Guests and hotel staff see and touch this part: it lines the goods bay of a delivery robot and is wiped out daily. Datum: top of the shelf that it stands on, on the robot's axis, door toward -y.

- It holds 10 kg, as a parcel of 220 x 250 mm, which comes in from the door side over a sill 96 mm up.
- The roof lies 330 mm up. A lamp hangs 6 mm below it.
- Shelf: flat metal, 270 mm deep, with M3 threads at (±90, ±105).
- Four frame posts have their inner faces at x = ±136, at |y| 50 to 70.
- The door's inner face turns at radius 191.5, from the front round to one side, and must never touch. A brush with a 4 mm pile may close the gap along the sill. The sill's inner face lies at radius 200 and carries a brush of its own, with a 6.5 mm pile.
- No sharp inside corners, and no gap at the front where small goods could drop out.
- 1,500 a year.

One ABS moulding gives a bay without joints, which is what daily wiping asks for. The walls are 3 mm. The floor rests on the shelf, so the 10 kg does not bend it.

Inside, the floor measures 245 x 280 mm, with 30 mm upright corners and 7 mm along the floor. The walls open upward by 1 degree for the mould. At the top they reach x = 131 mm, still 5 mm short of the posts.

The front wall rises to a ledge 93 mm up, just under the sill, so goods cannot slide out. The ledge and the side walls run on toward the door and end on a curve about its axis. At the ledge that leaves 3 mm to the door, which a brush can close. With the door open, 11.6 mm lie between the ledge and the sill; the 4 mm brush here and the sill's 6.5 mm one leave 1 mm of that. Above the ledge the edges lean inward by 1.5 degrees, so that the mould's halves meet there at an angle. Left square, the ledge would meet each side wall in a sharp inside corner about 30 mm long, which the brief rules out and a cloth will not clean. Both corners therefore have a radius of 3 mm inside, and of 6 mm outside to keep the wall even. Beside the ledge the side walls step in by 3 mm each, over a rounded edge, so that these rounds run cleanly into the one along the front wall. That leaves 242 mm between them for the parcel's 220. The four countersunk holes are drilled afterwards.

The model, in build123d:

```python
"""Bay liner. Here z = 0 is the floor under the robot; the shelf's top, the brief's datum, lies at z = 526."""

import math
from build123d import *

UP = (0, 0, 1)
FAR = 300  # reach of a cut that goes right through
CLEAR = {3: 3.4, 4: 4.5, 5: 5.5, 6: 6.6}  # clearance holes, ISO 273 medium
SINK = {3: 6.72, 4: 8.96}  # heads of ISO 10642
THIN = 3
THIN_COVE_R = THIN / 2
SILL_Z = 622
SHELF_TOP = 526
BAY, BAY_CORNER_R, BAY_SCREWS = (245, 280, 320), 30, [(x, y) for x in (-90, 90) for y in (-105, 105)]
LEDGE_R = 188.5
JAMB_LEAN = 1.5  # degrees in from the door's path, which leans the jambs' edges back by 3
LAMP = (200, 14, 6)


def facing(point, direction):
    """A place whose z axis points along direction, and whose x axis is level."""
    z = Vector(direction).normalized()
    return Location(Plane(point, x_dir=(1, 0, 0) if abs(z.Z) > 0.999 else Vector(UP).cross(z), z_dir=z))


def on_level(points, z, direction=UP):
    return [facing((x, y, z), direction) for x, y, *_ in points]


def sunk_holes(places, d, depth, sunk=0.0):
    r, head = CLEAR[d] / 2, SINK[d] / 2 + sunk
    hole = turned((0, -depth), (r, -depth), (r, r - head), (head + 0.5, 0.5), (0, 0.5))
    with Locations(*places):
        add(hole, mode=Mode.SUBTRACT)


def turned(*points):
    """A solid of revolution about z, from the corners (r, z) of its section."""
    with BuildPart() as part:
        with BuildSketch(Plane.XZ):
            Polygon(*points, align=None)
        revolve(axis=Axis.Z)
    return part.part


def bay_box(inset, z0, z1, y0=None):
    """The bay with 1 degree of draft, inset from the liner's outside. With y0: a slab of its width that runs toward the door to y0."""
    with BuildPart() as box:
        for z in (z0, z1):
            grow = THIN - inset + (z - SHELF_TOP - THIN) * math.tan(math.radians(1))
            with BuildSketch(Plane.XY.offset(z)):
                if y0:
                    Rectangle(BAY[0] + 2 * grow, -y0, align=(Align.CENTER, Align.MAX))
                else:
                    RectangleRounded(BAY[0] + 2 * grow, BAY[1] + 2 * grow, BAY_CORNER_R + grow)
        loft(ruled=True)
        if not y0:
            fillet(box.faces().sort_by(Axis.Z)[0].edges(), 10 - inset)
    return box.part


BAY_TOP, LEDGE_Z = SHELF_TOP + THIN + BAY[2] + LAMP[2], SILL_Z - 2 * THIN  # the full height is clear under the lamp
LEDGE_EDGE_R = LEDGE_R - 0.08
LEDGE_COVE_R = 3  # inside corners between the ledge and the side walls
JAMB_STEP = 3  # the doorway is narrower than the bay by this on each side, and so crosses its upright corners at a clear angle


def bay_bound():
    """What the turning door leaves free."""
    low, high = SHELF_TOP - 50, BAY_TOP + 50
    return turned((0, low), (LEDGE_R + 1.2, low), (LEDGE_EDGE_R, LEDGE_Z), (LEDGE_EDGE_R - (high - LEDGE_Z) * math.tan(math.radians(JAMB_LEAN)), high), (0, high))


def bay_with_opening(inset, top):
    """The bay, whose front wall rounds into the ledge between the jambs of the opening."""
    floor, ledge = SHELF_TOP + inset, LEDGE_Z + inset
    corner_y = BAY[1] / 2 - BAY_CORNER_R  # where the upright corners begin
    with BuildPart() as doorway:
        add(bay_box(inset + JAMB_STEP, ledge, top, -FAR))
        fillet([e for e in doorway.faces().sort_by(Axis.Z)[0].edges() if abs(e.center().X) > 1], LEDGE_COVE_R + THIN - inset)
    with BuildPart() as bay:
        add(bay_box(inset, floor, top))
        add(doorway.part)
        # the edge where the two meet: up one jamb, along the front wall and up the other
        fillet([e for e in bay.edges() if ledge - 1 < (p := e @ 0.5).Z < top - 1 and corner_y + 1 < -p.Y < FAR / 2], THIN_COVE_R + inset)
    return bay.part


def bay_liner_moulding():
    with BuildPart() as liner:
        add(bay_with_opening(0, BAY_TOP))
        add(bay_with_opening(THIN, BAY_TOP + 5), mode=Mode.SUBTRACT)
        add(bay_bound(), mode=Mode.INTERSECT)
    return liner.part


with BuildPart() as liner:
    add(bay_liner_moulding())
    sunk_holes(on_level(BAY_SCREWS, SHELF_TOP + THIN), 3, 2 * THIN)

result = liner.part
```
